- The removable rear end of an outdoor robot's body; it bares switches and radio.
- Coordinates: x from the middle, z from the floor, y rearward from the body's datum.
- The body ends on a sloping plane from y 205, z 499 to y 288, z 292, with a 1.5 mm joint. Its outline runs on through (±112, 190, 499), (±191, 300, 460), (±223, 303, 368) and (±224, 305, 292).
- Four M4 posts at x ±100, z 345 and 425 end 3 mm inside that outline.
- Switches and a charging slide need x ±76 open, from z 338 to 426.
- Two antennas with M12 stems at x ±130, y 258. Two fins are bonded on behind; their leads pass at x ±175, z 342.
- Sun, rain, −20 to 50 °C.
- 150 a year, with money for one simple tool.

At 150 a year one forming tool is affordable and an injection mould is not, so the cover is formed from ASA sheet, which stands sunlight. The wall is 3 mm after forming, and the posts end where its inside lies.

The tool opens square to the joint plane. Pulled straight up, the sides would have under 2° of draft; pulled this way they have about 5°. The joint edge is then also a flat trim line. The edges round the rear face are rounded to 1.5 mm inside and 4.5 mm outside, so that the wall stays 3 mm round the bend. Left sharp outside, they would be up to 4.6 mm thick, and 3 mm sheet can't fill such corners without thinning.

One opening serves switches and slide. It is 160 mm wide, reaches up to z 430 and runs out through the lower edge, so the cover passes over everything that stands out. Its upper corners have a 10 mm radius.

The screw holes are 5.5 mm for M4. Over 50 K the plastic grows about 0.45 mm from the middle to each hole, and the holes give 0.75 mm. Holes of 12.5 mm take the antennas, and 10 mm holes the fins' leads.

CAD program (FreeCAD, mm):

```python
"""Tail cover."""

import FreeCAD as App
import Part
from FreeCAD import Vector

CLEAR = {3: 3.4, 4: 4.5, 5: 5.5, 6: 6.6}


def flip(p):
    return (-p[0], p[1], p[2])


def across(a, b):
    return (a, b, flip(a if a[0] else b))


def facet(corners):
    """The placement of a facet: z points out of the body, x is level."""
    a, b, c = (Vector(*p) for p in corners)
    normal = (b - a).cross(c - a).normalize()
    if normal.dot(a - Vector(*IN_BODY)) < 0:
        normal = normal * -1
    level = normal.cross(Vector(0, 0, -1))
    return App.Placement(a, App.Rotation(level, normal.cross(level), normal, "ZXY"))


def on_facet(corners, y=None, z=None):
    """The placement of a facet that runs straight across, with its origin in the middle at the y or z given."""
    plane = facet(corners)
    origin, normal = plane.Base, plane.Rotation.multVec(Vector(0, 0, 1))
    if y is None:
        y = origin.y - normal.z * (z - origin.z) / normal.y
    else:
        z = origin.z - normal.y * (y - origin.y) / normal.z
    return App.Placement(Vector(0, y, z), plane.Rotation)


def both_sides(corners):
    return [corners, [flip(p) for p in corners]]


SKIN = 3
SKIRT_Z, TIP_Z, TOP_Z, IN_BODY = 292, 275, 499, (0, 0, 400)
UPPER, WAIST, HIP, REAR_TOP, REAR_CREASE = (221, -50, 457), (252, -27, 362), (112, 190, TOP_Z), (191, 300, 460), (222, 302, 391)
SKIRT, REAR_SKIRT = (254, -27, SKIRT_Z), (224, 305, SKIRT_Z)  # the skirt leans out 1.6 degrees for draft
ROOF, TAIL = across(REAR_TOP, HIP), across(REAR_TOP, REAR_SKIRT)
FLANK, SHOULDER = (WAIST, SKIRT, REAR_CREASE), (UPPER, REAR_TOP, HIP)
HULL = [ROOF, TAIL, *both_sides(FLANK), *both_sides((UPPER, WAIST, REAR_TOP))]
TAIL_SEAM, SEAM_GAP = facet(across((1, 205, TOP_Z), (1, 288, SKIRT_Z))), 1.5  # the tail comes off behind it
PORT_X, PORT_Z = 80, 430  # opening for the charging slide and the switches
ANTENNA_THREAD = 12
FIN_WAYS = [(-175, 0), (175, 0)]
ANTENNAS = [(-130, 0), (130, 0)]
GROMMET_HOLE = 10
SLIDE_Z = 358
TAIL_SCREWS = [(x, y) for x in (-100, 100) for y in (-13, 67)]


def beyond(plane, inset):
    """A block that fills the space outside a plane moved inwards by inset."""
    return Part.makeBox(2000, 2000, 1000, Vector(-1000, -1000, -inset)).transformed(plane.toMatrix())


def holes(plane, spots, d):
    """Drills through the skin whose outer face lies on plane."""
    return [Part.makeCylinder(d / 2, SKIN + 2, Vector(x, y, -SKIN - 1)).transformed(plane.toMatrix()) for x, y in spots]


def body_form(wall=0):
    """The rear of the body. With a wall it is the room inside, which runs out at the front and the bottom."""
    form = Part.makeBox(600, 300, 350, Vector(-300, 100 - wall, TIP_Z - wall))
    for corners in HULL:
        form = form.cut(beyond(facet(corners), wall))
    # the sheet doesn't draw sharp into the tail's corners: 1.5 inside, and a wall more outside
    rear = max(form.Faces, key=lambda face: face.CenterOfMass.y)
    form = form.makeFillet(1.5 + SKIN - wall, [e for e in rear.Edges if e.CenterOfMass.z > TIP_Z + 1])
    for corners in both_sides(SHOULDER):  # cut after the rounding, as the shoulders meet the rear face only in a point
        form = form.cut(beyond(facet(corners), wall))
    return form


cover = body_form().cut(body_form(SKIN))
cover = cover.common(beyond(TAIL_SEAM, -SEAM_GAP / 2))

foot = App.Placement(on_facet(TAIL, z=SKIRT_Z).Base, TAIL_SEAM.Rotation)  # trimmed square to the seam
cover = cover.cut(Part.makeBox(600, 50, 100, Vector(-300, -50, -50)).transformed(foot.toMatrix()))

port = Part.makeBox(2 * PORT_X, 150, 4 * SKIN, Vector(-PORT_X, -150, -2 * SKIN))
port = port.makeFillet(10, [e for e in port.Edges if abs(e.CenterOfMass.y) < 1e-6 and abs(e.CenterOfMass.z) < 1e-6])
cover = cover.cut(port.transformed(on_facet(TAIL, z=PORT_Z).toMatrix()))

drills = holes(on_facet(TAIL, z=SLIDE_Z), TAIL_SCREWS, CLEAR[5])
drills += holes(on_facet(ROOF, y=258), ANTENNAS, ANTENNA_THREAD + 0.5)
drills += holes(on_facet(TAIL, z=342), FIN_WAYS, GROMMET_HOLE)
for drill in drills:
    cover = cover.cut(drill)

result = cover
Part.show(result)
```
